Beans jump when a hand mill cracks them, and this cover keeps them in the hopper while the crank's spindle turns through it. Take heights from the top of the hopper's mouth.

- The mouth is round, 47.6 mm outside, with a turned-in lip that leaves a 40 mm opening. Its outer side is straight for at least 6 mm down.
- A 10 mm spindle turns in the middle and must not rub.
- The crank's hub, 22 mm across, comes as low as 20 mm above the mouth.
- The smallest beans are about 5 mm thick and must not escape.
- It comes off by hand at each refill, once the crank is off, and needs no catch.
- It touches coffee, so no leaded metal.
- 200 are needed a year.

With no catch asked for, the lid simply rests on the mouth by its weight. It is spun from 0.6 mm C260 brass on a split mandrel and polished; the brass is lead-free, and a mandrel is cheap enough for 200 a year.

Its rim reaches 5.5 mm down and is 48.2 mm inside, so it sits 0.3 mm clear of the mouth all round and cannot slide far. That keeps the middle hole true to the spindle. The hole is 15.4 mm, which leaves 2.7 mm round the spindle: enough not to rub, and too little for a 5 mm bean.

The top rises 2.6 mm towards the hole, which stiffens the thin sheet and stays well below the crank's hub. Just under the top the rim bulges to 51.8 mm outside, which gives the fingers an edge to lift by. Its corners are rounded for spinning.

CAD program (OpenSCAD, mm):

```openscad
// Lid.

$fn = 192;

WALL = 0.6;
MOUTH_R = 23.2;
LID_R = MOUTH_R + WALL + 0.3;
LID = [[7.7, 2.6], [9.5, 2.6, 6], [21, 0, 6], [25.3, 0, 1.4], [25.3, -2.4, 1.2], [LID_R, -3.5, 1.8], [LID_R, -5.5]];

function heading(from, to) = atan2(to[1] - from[1], to[0] - from[0]);

// Points along each corner arc, offset to the left of the profile.
function corner_arcs(profile, offset = 0) = [
    for (i = [1 : len(profile) - 2])
        let (
            corner = profile[i],
            r = corner[2],
            u = heading(profile[i - 1], corner),
            v = heading(corner, profile[i + 1]),
            turn = v - u,
            side = sign(turn),  // 1 for a left turn, -1 for a right turn
            middle = (u + v) / 2 + side * 90,
            centre = [corner[0], corner[1]] + r / cos(turn / 2) * [cos(middle), sin(middle)],
            arc_r = r - side * offset,
            steps = ceil(abs(turn) / 360 * $fn)
        )
        for (k = [0 : steps])
            let (a = u + turn * k / steps - side * 90)
            centre + arc_r * [cos(a), sin(a)]
];

module section() {
    start = LID[0];
    end = LID[len(LID) - 1];
    outer = corner_arcs(LID, WALL);

    polygon(concat(
        // inner face, from the centre hole down to the rim
        [start],
        corner_arcs(LID),
        [end, end + [WALL, 0]],
        // outer face, back up to the centre hole
        [for (i = [len(outer) - 1 : -1 : 0]) outer[i]],
        [start + [0, WALL]]
    ));
}

rotate_extrude() section();
```
